Each spindle of the rotary table needs a ring at the front that holds its main bearing in the housing and carries the front seal. We use 160 a year.

Measure from the housing's front face. The housing has a recess 148.4 across and 6.3 deep, then a 120 H7 bore. In that bore the bearing's split outer ring, 120 outside, begins at 9. A step 125.2 across and 7.7 deep takes an O-ring 120 x 2.

The lip seal is 95 x 110 x 10. Its track on the spindle is 95 across, from 2.5 in front of the face to 9 behind. Ahead of that the faceplate is 94.5 across and ends 10 in front, where fixtures begin. Ring and seal must come off while the spindle stays in.

Workpiece weight, at most 294 N along the axis, pushes the bearing away from this ring. Flood coolant and chips hit the front.

The ring must press on the bearing, seal twice and come off over the faceplate. It is turned from C45 tube, with seal seat and spigot in one chucking so that the seal runs true. Chrome protects it from coolant; the fits stay bare.

- **Spigot:** 119.97 across, reaching the bearing at 9. The flange then stands 0.3 off the recess floor, so the screws clamp the split outer ring and not the housing.
- **O-ring:** the flange leaves 1.7 for the 2 mm cord, a squeeze of 15%.
- **Front lip:** bore 96. It passes the 94.5 faceplate and leaves only 0.5 beside the seal track for chips to enter.
- **Screws:** twelve M6 on 134.5 spread the pressure round the bearing. Nearly all of it goes through the bearing, so they get only 4 N m. The heads sink 6.2 into the 10 mm flange.
- **Removal:** two M5 threads on the same circle jack the ring out against the recess floor.

The model, in OpenSCAD:

```openscad
// Front ring. z runs backward from its front face, which stands 4 in front of the housing's; RING_Y and MAIN_Y count from the housing's.

$fn = 96;

M5 = 5;
CLEAR = 6.6;  // M6
COUNTERBORE = 10.5;  // M6
SLIP = 0.03;  // off a spigot's diameter
EDGE = 0.5;
MAIN_BEARING = [80, 120, 16];
FRONT_SEAL = [95, 110, 10];
RING_D = 148;
RING_Y = -4;
RING_T = 10;
RING_PCD = 134.5;
RING_SCREWS = 12;
RING_LIP_D = 96;
RING_LIP_T = 2;
RING_SINK = 6.2;
MAIN_Y = 9;
RING_L = MAIN_Y - RING_Y;
SPIGOT_D = MAIN_BEARING[1] - SLIP;
eps = 0.01;

function spaced(count, start = 0) = [for (k = [0 : count - 1]) start + 360 * k / count];

RING_ANGLES = spaced(RING_SCREWS, 15);

// Places on a bolt circle.
module round_about(diameter, angles) {
    for (a = angles)
        rotate([0, 0, a]) translate([diameter / 2, 0, 0]) children();
}

// A hole that opens the face at z = 0 and ends at depth.
module drill(diameter, depth) {
    translate([0, 0, -eps]) cylinder(d = diameter, h = depth + eps);
}

module counterbore(sink, depth) {
    drill(CLEAR, depth + eps);
    drill(COUNTERBORE, sink);
}

// Half the section of the turned ring, with both end faces chamfered.
module section() {
    polygon([
        [RING_LIP_D / 2 + EDGE, 0],
        [RING_D / 2 - EDGE, 0],
        [RING_D / 2, EDGE],
        [RING_D / 2, RING_T],
        [SPIGOT_D / 2, RING_T],
        [SPIGOT_D / 2, RING_L - EDGE],
        [SPIGOT_D / 2 - EDGE, RING_L],
        [FRONT_SEAL[1] / 2 + EDGE, RING_L],
        [FRONT_SEAL[1] / 2, RING_L - EDGE],
        [FRONT_SEAL[1] / 2, RING_LIP_T],
        [RING_LIP_D / 2, RING_LIP_T],
        [RING_LIP_D / 2, EDGE]
    ]);
}

difference() {
    rotate_extrude($fn = 360) section();
    round_about(RING_PCD, RING_ANGLES) counterbore(RING_SINK, RING_T);
    // Jacking holes
    round_about(RING_PCD, spaced(2)) drill(M5, RING_T + eps);
}
```
